Two upright plates, 130 mm apart, form a balancer's slewing head; this one carries, from the boom's pivot (x rearward, y up, mm), 25 mm pins at (0, 0) and (0, 160) with cap screws M6 21 above and below, an 18 mm trunnion pin at (−72, 400) with four M4 on a 29 circle, the slew housing by M16 at (±45, −166) and 10 mm dowels at (±52, −144), and M12 stays at (±45, 470) and (0, 307). It also holds the cylinder seat by M8 at x 137, 177, 217 and 6 mm dowels at 157, 197, all at y 183, a buffer plate by M6 at x 132, 162, 192, y −178, a guard by M4 at (247, 160), (247, −120) and (100, −185), and inside an upright 20 × 344 rail centred on (177, 2), with M5 screws every 60 from y −143. The boom's pin loads it with 11 kN in work. When a load breaks away, an anti-jump unit hung between the two plates' trunnion pins catches the boom with 31 kN: that puts 15.5 kN on this plate's trunnion pin and, with the cylinder's push of 8.5 kN, about 20 kN on its side of the boom's pin. The rail's block twists in the plate's plane with 300 N m, and 60 are needed yearly.

Nearly everything here is a hole in one flat outline, so the plate is laser cut from 10 mm S355, then reamed and tapped in a jig. In work the boom pin's 11 kN gives about 46 MPa on the bore's wall, net of its chamfer. A load that breaks away gives 84 MPa there and 91 MPa in the trunnion's bore, about a quarter of the steel's yield of 355 MPa.

The rail is the demanding neighbour. The block's 300 N m pushes it sideways along the plate, and screws alone would hold that only by friction. It therefore lies in a milled groove, 2 mm deep and 20.06 mm wide, whose flanks take the push and set the rail's direction. The groove is milled from the pin holes.

The dowel holes are reamed through the plate together with the housing and the cylinder seat, so that the cylinder stays parallel to the rail. The guard's M4 threads go into the plate's edges. All outline edges are broken by 0.5 mm.

CAD program (CadQuery, mm):

```python
"""Guide side plate."""

import math
import cadquery as cq


class Thread:
    def __init__(self, d, pitch, core, clear):  # major diameter, pitch, tap drill, clearance hole
        self.d, self.pitch, self.core, self.clear = d, pitch, core, clear


M4, M5, M6, M8 = Thread(4, 0.7, 3.3, 4.5), Thread(5, 0.8, 4.2, 5.5), Thread(6, 1, 5, 6.6), Thread(8, 1.25, 6.8, 9)
M12 = Thread(12, 1.75, 10.2, 13.5)
M16 = Thread(16, 2, 14, 17.5)
RUN_OUT = 3  # pitches of tap drill under a blind thread
BREAK = 0.5
SLIP = 0.03


class Ring:
    def __init__(self, bore, od, width):
        self.bore, self.od, self.width = bore, od, width


BOOM_BEARING = Ring(25, 62, 25.4)
TRUNNION_BUSH = Ring(18, 20, 15)
DOWEL_D = 10
SMALL_DOWEL_D = 6
SIDES = (-1, 1)


def polar(radius, degrees):
    return radius * math.cos(math.radians(degrees)), radius * math.sin(math.radians(degrees))


def bolt_circle(diameter, first=45, count=4):
    return [polar(diameter / 2, first + k * 360 / count) for k in range(count)]


PIVOT_Z = 2100  # the boom's pivot over the floor
PIN_SPAN = 160  # from the boom's pins up to the parallel rod's
HOUSING_Z = 1889
HOUSING_SCREWS = [(45 * side, 45) for side in SIDES]  # x, and height over the housing's underside
HOUSING_DOWELS = [(52 * side, 67) for side in SIDES]
PLATE_T = 10
PLATE_FRONT, PLATE_BACK, PLATE_REAR, PLATE_NOSE = -92, 97, 247, -63
PLATE_BOTTOM, PLATE_STEP, PLATE_TOP, PLATE_CHIN, PLATE_BROW, PLATE_HEEL_R, PLATE_STEP_R = -185, 190, 490, -97, 425, 25, 2
PIN_D = BOOM_BEARING.bore
PIN_POINTS = [(0, 0), (0, PIN_SPAN)]
CAP_SCREW_R = 21
CAP_SCREWS = [(0, CAP_SCREW_R * side) for side in SIDES]
PIN_CAP_SCREWS = [(x + u, y + v) for x, y in PIN_POINTS for u, v in CAP_SCREWS]
STAY_POINTS = [(-45, 470), (45, 470), (0, 307)]
SIGHT_HOLES = [(0, 400, 25), (89, -145, 16)]  # x, height, diameter
CYLINDER_X = 177
SEAT_T = 14
SEAT_SCREW_X = (-40, 0, 40)
SEAT_DOWEL_X = (-20, 20)  # they hold the cylinder parallel to the guide's groove
FLOOR_X = 162
FLOOR_Y = -184
FLOOR_T = 12
FLOOR_SCREW_X = (-30, 0, 30)
SEAT_POINTS, SEAT_DOWELS = ([(CYLINDER_X + x, PLATE_STEP - SEAT_T / 2) for x in row] for row in (SEAT_SCREW_X, SEAT_DOWEL_X))
FLOOR_POINTS = [(FLOOR_X + x, FLOOR_Y + FLOOR_T / 2) for x in FLOOR_SCREW_X]
SPARE_POINTS = [(x + 28 * side, y) for x, y in ((CYLINDER_X, 45), (0, 105)) for side in SIDES]  # threads for limit switches and a rating plate
HOUSING_POINTS = [(x, HOUSING_Z - PIVOT_Z + z) for x, z in HOUSING_SCREWS]
DOWEL_POINTS = [(x, HOUSING_Z - PIVOT_Z + z) for x, z in HOUSING_DOWELS]
PANEL_POINTS = [(x, y) for x in (-56, 219) for y in (-80, 135)]  # both plates are drilled in one jig
GUARD_THREAD = 8
GUARD_REAR_SCREWS, GUARD_FOOT_SCREW = (160, -120), 100  # heights, and x
GUIDE_L = 344
GUIDE_W = 20
GUIDE_Y, GUIDE_PITCH = 7, 60
GUIDE_POINTS = [(CYLINDER_X, GUIDE_Y + GUIDE_PITCH * (k - 2.5)) for k in range(6)]
GUIDE_GROOVE_W, GUIDE_GROOVE_DEPTH, GUIDE_GROOVE_R = GUIDE_W + 2 * SLIP, 2, 3  # the rail's milled bed
RUNNER_RISE = 2
TRUNNION = (-72, 400)
TRUNNION_SCREW_R = 14.5
TRUNNION_SCREWS = bolt_circle(2 * TRUNNION_SCREW_R)
TRUNNION_POINTS = [(TRUNNION[0] + u, TRUNNION[1] + v) for u, v in TRUNNION_SCREWS]


def on_top(plate, points):
    return plate.faces(">Z").workplane(origin=(0, 0, 0)).pushPoints(points)


def on_underside(plate, points):
    """The workplane looks down, so its y runs backwards."""
    return plate.faces("<Z").workplane(origin=(0, 0, 0)).pushPoints([(x, -y) for x, y in points])


def tapped(places, thread, depth):
    return places.cboreHole(thread.core, thread.d, depth, depth + RUN_OUT * thread.pitch)


def head_plate():
    """What the two head plates share."""
    plate = (
        cq.Workplane("XY")
        .polyline([(PLATE_NOSE, PLATE_BOTTOM), (PLATE_REAR, PLATE_BOTTOM), (PLATE_REAR, PLATE_STEP), (PLATE_BACK, PLATE_STEP), (PLATE_BACK, PLATE_TOP),
                   (PLATE_NOSE, PLATE_TOP), (PLATE_FRONT, PLATE_BROW), (PLATE_FRONT, PLATE_CHIN)])
        .close()
        .extrude(PLATE_T)
    )
    for x, y, r in ((PLATE_REAR, PLATE_BOTTOM, PLATE_HEEL_R), (PLATE_BACK, PLATE_STEP, PLATE_STEP_R)):
        plate = plate.edges("|Z").edges(cq.selectors.NearestToPointSelector((x, y, PLATE_T / 2))).fillet(r)
    for x, y, d in SIGHT_HOLES:
        plate = on_top(plate, [(x, y)]).hole(d)
    plate = plate.faces("|Z").edges().chamfer(BREAK)

    for points, d in ((PIN_POINTS, PIN_D), ([TRUNNION], TRUNNION_BUSH.bore)):
        plate = on_top(plate, points).cskHole(d, d + 2 * BREAK, 90)
    for points, d in ((HOUSING_POINTS, M16.clear), (STAY_POINTS, M12.clear), (SEAT_POINTS, M8.clear), (FLOOR_POINTS, M6.clear),
                      (PIN_CAP_SCREWS + PANEL_POINTS, M6.d), (TRUNNION_POINTS, M4.d)):
        plate = on_top(plate, points).hole(d)

    rear = plate.faces(">X").workplane(origin=(PLATE_REAR, 0, PLATE_T / 2)).pushPoints([(y, 0) for y in GUARD_REAR_SCREWS])
    plate = tapped(rear, M4, GUARD_THREAD)
    foot = plate.faces("<Y").workplane(origin=(0, PLATE_BOTTOM, PLATE_T / 2)).pushPoints([(GUARD_FOOT_SCREW, 0)])
    return tapped(foot, M4, GUARD_THREAD)


def guide_groove():
    return (
        cq.Workplane("XY", origin=(CYLINDER_X, RUNNER_RISE, PLATE_T - GUIDE_GROOVE_DEPTH))
        .rect(GUIDE_GROOVE_W, GUIDE_L + 2 * GUIDE_GROOVE_R)
        .extrude(GUIDE_GROOVE_DEPTH)
        .edges("|Z")
        .fillet(GUIDE_GROOVE_R)
    )


plate = head_plate()
for points, d in ((GUIDE_POINTS + SPARE_POINTS, M5.d), (PANEL_POINTS, M6.d),  # these threads lie open on its outside
                  (DOWEL_POINTS, DOWEL_D), (SEAT_DOWELS, SMALL_DOWEL_D)):
    plate = on_underside(plate, points).cskHole(d, d + 2 * BREAK, 90)

result = plate.cut(guide_groove())
```
